In a pump's relief valve, an M8 adjusting screw has to push on a coil spring, and something must sit between them. Datum: the spring's end at the normal setting.

The spring is 18 mm outside, 12.4 mm inside and 40 mm long as set, and closes solid at about 28 mm. Its force reaches 365 N. Inside it, the valve's own 11.8 mm stem ends 15 mm from the datum when shut. The valve may lift 7 mm and must then be stopped, before the spring goes solid.

The part slides in a 19 mm pocket whose mouth is 9 mm toward the valve and whose floor is 9 mm the other way. The screw comes through that floor, and moves the part 3 mm toward the valve or 5 mm back. Pumped liquid, sometimes corrosive, fills the space. 600 wanted yearly.

A disc with a stem does all of it, turned from 316 bar.

The disc is 18.6 mm across, so it covers the spring's end and slides in the pocket with 0.2 mm all round. It is 4 mm thick. Backed off by 5 mm, it just reaches the pocket's floor, which ends the adjustment. Screwed in by 3 mm, it is still well inside the mouth.

The stem is 11.8 mm across and centres the spring with 0.3 mm all round. Its length follows from the lift: 15 − 7 = 8 mm. When the two stems meet, the spring is 33 mm long, 5 mm short of solid. That holds at every setting, because the stop moves with the spring's end; at the tightest setting the lift drops to 4 mm, and at the loosest it grows to 12 mm.

Chamfers on the stem's tip and the disc's back ease assembly.

CAD program (CadQuery, mm):

```python
"""Spring guide."""

import cadquery as cq

EDGE = 0.5
BONNET_BORE = 19
STEM_D = 11.8
STEM_L = 25
LIFT = 7
SPRING_L = 40
GUIDE_T = 4
GUIDE_STEM = SPRING_L - STEM_L - LIFT


def half(points):
    """Half of a turned section, from (diameter, z) points."""
    return cq.Workplane("XZ").polyline([(d / 2, z) for d, z in points]).close()


GUIDE = [(STEM_D - 2, -GUIDE_STEM), (STEM_D, 1 - GUIDE_STEM), (STEM_D, 0), (BONNET_BORE - 0.4, 0), (BONNET_BORE - 0.4, GUIDE_T - EDGE), (BONNET_BORE - 1.4, GUIDE_T)]

result = half(GUIDE + [(0, GUIDE_T), (0, -GUIDE_STEM)]).revolve(360, (0, 0), (0, 1))
```
